- One of two plates that close a cable window in a robot's turret after the cables are laid. Their plugs are too big for the finished hole, so the plates must come together round the cables.
- 600 a year, two in each robot. Both should be the same piece.
- Datum: centre of the window, which is 36 mm across in a flat face.
- A slit rubber grommet holds the cables. Its groove is 28 mm in diameter and takes 4.76 mm sheet; its lips are 32 mm across.
- Four M4 threads in the face, all on one side of the window: (26.3, ±9.6) and (14.8, ±23.7).
- Load: the tug of four moving cables.
- Dust and weld spatter; edges must not cut a cable.

The threads are symmetric about the x axis, so I split the plate along that line. Each half takes two screws, and turning one over gives the other. One drawing serves both.

The half is an arc with a 14 mm inner radius, to fill the grommet's groove, and a 21 mm outer radius. That laps the 36 mm window by 3 mm. On the screw side it widens to a 34 mm radius over 72°, which leaves 3.6 mm outside the 4.8 mm screw holes. Elsewhere there is nothing to hold, so the rim stays narrow.

The grommet fixes the thickness at 4.76 mm, and at that thickness the narrow rim is stiff enough for S235 to hold it from one end. The piece is laser-cut, then tumbled to take off the sharp edges next to the cables, and zinc-plated.

The model, in build123d:

```python
"""Motor gland."""

import math
from dataclasses import dataclass
from types import SimpleNamespace as Sizes
from build123d import *

UP = (0, 0, 1)
FRONT = (1, 0, 0)
FAR = (0, 1, 0)
CUT = Mode.SUBTRACT
PITCH = {3: 0.5, 4: 0.7, 5: 0.8, 6: 1, 8: 1.25, 10: 1.5, 12: 1.75, 16: 2, 20: 2.5, 25: 1.5, 32: 1.5, 40: 1.5}


def facing(at, out, x=None):
    return Plane(at, x or (FAR if abs(Vector(out).X) > 0.5 else Vector(FRONT) - Vector(out) * Vector(out).X), out)


def polar(r, angle, centre=(0, 0)):
    return centre[0] + r * math.cos(math.radians(angle)), centre[1] + r * math.sin(math.radians(angle))


motor_gland = Sizes(window=36, t=4.76, hole=28, grip=17, slit=0.3, rim=21, lobe=(34, 72), split=55, spots=[polar(28, a) for a in (20, 58)])


def outline(points, plane=Plane.XY, r=0):
    face = Face(Wire.make_polygon([(u, v, 0) for u, v in points]))
    face = face if face.normal_at().Z > 0 else Face(Wire.make_polygon([(u, v, 0) for u, v in points[::-1]]))
    return plane * (face.fillet_2d(r, face.vertices()) if r else face)


def oblong(w, h, plane=Plane.XY, r=0, at=(0, 0)):
    return outline([(at[0] + i * w / 2, at[1] + j * h / 2) for i, j in ((-1, -1), (1, -1), (1, 1), (-1, 1))], plane, r)


def disc(d, plane=Plane.XY, at=(0, 0)):
    return plane * Face(Wire.make_circle(d / 2, Plane((*at, 0))))


def sector(inner, outer, start, end, plane=Plane.XY):
    arcs = [Edge.make_three_point_arc(*(polar(r, a) for a in (start, (start + end) / 2, end))) for r in (inner, outer)]
    face = Face(Wire([*arcs, *(Edge.make_line(polar(inner, a), polar(outer, a)) for a in (start, end))]))
    return plane * (face if face.normal_at().Z > 0 else -face)


def drill(*groups):
    tools = []
    for h in groups:
        r = h.d / 2
        core = r - PITCH[h.d] / 2 if h.thread and not h.through else r
        profile = [(0, h.sink[1]), (h.sink[0] / 2, h.sink[1]), (h.sink[0] / 2, 0), (r, 0)] if h.sink else [(0, 0.2), (r, 0.2)]
        if h.cone:
            profile = [(0, 0.2), (h.cone / 2 + 0.2, 0.2), (r, r - h.cone / 2)]
        profile += [(r, -h.thread), (core, -h.thread)] * (core < r) + [(core, -h.depth), (0, -h.depth - (0 if h.through else 0.6 * core))]
        tool = Solid.revolve(outline(profile, Plane.XZ), 360, Axis.Z)
        tools += [facing(p, h.out) * tool for p in h.at]
    add(tools, mode=CUT)


@dataclass(frozen=True)
class Blank:
    """A flat sheet with its bends (from, to, angle), outermost first: what lies right of a bend line folds, on an inside radius of one thickness."""
    face: Face
    t: float
    bends: tuple = ()
    stays: tuple = (0, 0)


K_FACTOR = 0.38


def allowance(t, angle=90):
    return math.radians(abs(angle)) * t * (1 + K_FACTOR)


def pierced(face, *cuts):
    return face.cut(*cuts).faces()[0]


def discs(d, spots):
    return [disc(d, at=p) for p in spots]


def folded(blank):
    sheet = Solid.extrude(blank.face, (0, 0, blank.t))
    for start, end, angle in blank.bends:
        along = Vector(end) - Vector(start)
        frame, zone = Plane((*start, 0), along.cross(Vector(UP)), UP), allowance(blank.t, angle)
        beyond = lambda x: frame * Solid.make_box(900, along.length, 1800, Plane((x, 0, -900)))
        axis = Axis(frame.from_local_coords((-zone / 2, 0, 2 * blank.t if angle > 0 else -blank.t)), frame.y_dir * -math.copysign(1, angle))
        leg = (sheet & beyond(zone / 2)).solids()[0].translate(frame.x_dir * -zone).rotate(axis, abs(angle))
        cut_face = frame * oblong(along.length, blank.t, Plane.YZ.offset(-zone / 2), at=(along.length / 2, blank.t / 2))
        sheet = sheet.cut(beyond(-zone / 2)).solids()[0].fuse(Solid.revolve(cut_face, abs(angle), axis), leg).solids()[0]
    return sheet


def sheet_piece(blank, *holes):
    with BuildPart() as part:
        add(folded(blank))
        if holes:
            drill(*holes)
    return part.part


def motor_gland_blank():
    g = motor_gland
    half = sector(g.hole / 2, g.rim, 0, 180).fuse(sector(g.hole / 2, g.lobe[0], 0, g.lobe[1])).clean().faces()[0]
    return Blank(pierced(half, *discs(4.8, g.spots)), g.t)


result = sheet_piece(motor_gland_blank())
```
